A framed cabinet door, 343.5 wide, 584 high and 24 thick, needs a top and a bottom member; one part should serve for both. Measure from the door's outer edge and its back face.

- Side members: 40 wide, meeting this part on 45° cuts. Each cut face has two 6 mm holes, 16 deep, 18 and 26 from the outer edge and 11 from the back.
- The front moulding has to run unbroken round all four corners. Its profile is set with this part.
- Infill panel: 12 thick, lying 5 to 17 from the back, with its edge 32.4 from the outer edge. It must stay free to move sideways.
- Load: the door weighs about 20 N and hangs from one side, which puts about 1.7 N·m on each corner.
- Humidity from 30 to 70%.
- 600 a year.

Since the moulding must turn the corner, every cut along the member runs right through and both ends are mitred. That also makes the part symmetrical end to end, so it fits at top and bottom.

It is cherry, 40 x 24 mm, moulded in lengths and then sawn. The outer 26 mm of the face is flat. Inside it the face drops 1.5 mm, with a flute 2 mm deep and a 2 mm rounded edge.

The panel groove is 12.6 mm wide and 8 mm deep, so the panel can slide in it. The thinnest wood is between groove and flute, about 3 mm.

Two 6 mm dowels cross each mitre. They lie about 11 mm apart along the cut, so 1.7 N·m puts roughly 150 N on each, before counting the glued faces. They run toward the outer edge, clear of the groove.

CAD program (CadQuery, mm):

```python
"""Door rail."""

import cadquery as cq

WIDTH = 800
POST_W = 35
POST_X = (WIDTH - POST_W) / 2
BAY_W = POST_X - POST_W
END_GAP = 1
GROOVE_D = 8
SHEET_PLAY = 0.6
SMALL_DOWEL_D = 6
DOWEL_L = 30
DOOR_GAP = 2
DOOR_T = 24
STILE_W = 40
DOOR_W = BAY_W - 2 * DOOR_GAP
FLAT_W, MOULD_STEP, FLUTE_Y, FLUTE_R, FLUTE_D, BEAD_R = 26, 1.5, 32.5, 4, 2, 2
DOOR_PANEL_T = 12
DOOR_PANEL_Z = 11
DOOR_MITRE_DOWELS = ((18, DOOR_PANEL_Z), (26, DOOR_PANEL_Z))

length, step = DOOR_W, DOOR_T - MOULD_STEP

# Moulded section
member = (
    cq.Workplane("YZ")
    .moveTo(0, 0)
    .lineTo(STILE_W, 0)
    .lineTo(STILE_W, step - BEAD_R)
    .tangentArcPoint((STILE_W - BEAD_R, step), relative=False)
    .lineTo(FLAT_W, step)
    .lineTo(FLAT_W, DOOR_T)
    .lineTo(0, DOOR_T)
    .close()
    .extrude(length / 2, both=True)
)
flute = (
    cq.Workplane("YZ")
    .center(FLUTE_Y, step - FLUTE_D + FLUTE_R)
    .circle(FLUTE_R)
    .extrude(length / 2, both=True)
)
member = member.cut(flute)

# Mitred ends
mitres = (
    cq.Workplane("XY")
    .polyline([
        (-length / 2, 0),
        (length / 2, 0),
        (length / 2 - STILE_W, STILE_W),
        (-length / 2 + STILE_W, STILE_W),
    ])
    .close()
    .extrude(DOOR_T)
)
member = member.intersect(mitres)

# Panel groove
groove = (
    cq.Workplane("XZ", origin=(0, STILE_W, DOOR_PANEL_Z))
    .slot2D(length - STILE_W + DOOR_PANEL_T + 2 * END_GAP, DOOR_PANEL_T + SHEET_PLAY)
    .extrude(GROOVE_D)
)
member = member.cut(groove)

# Dowel holes, square to the mitres
for end in (-1, 1):
    for y, z in DOOR_MITRE_DOWELS:
        mouth = cq.Plane(
            origin=(end * (length / 2 - y), y, z),
            xDir=(0, 0, 1),
            normal=(-end, -1, 0),
        )
        dowel_hole = cq.Workplane(mouth).circle(SMALL_DOWEL_D / 2).extrude(DOWEL_L / 2 + END_GAP)
        member = member.cut(dowel_hole)

result = member
```
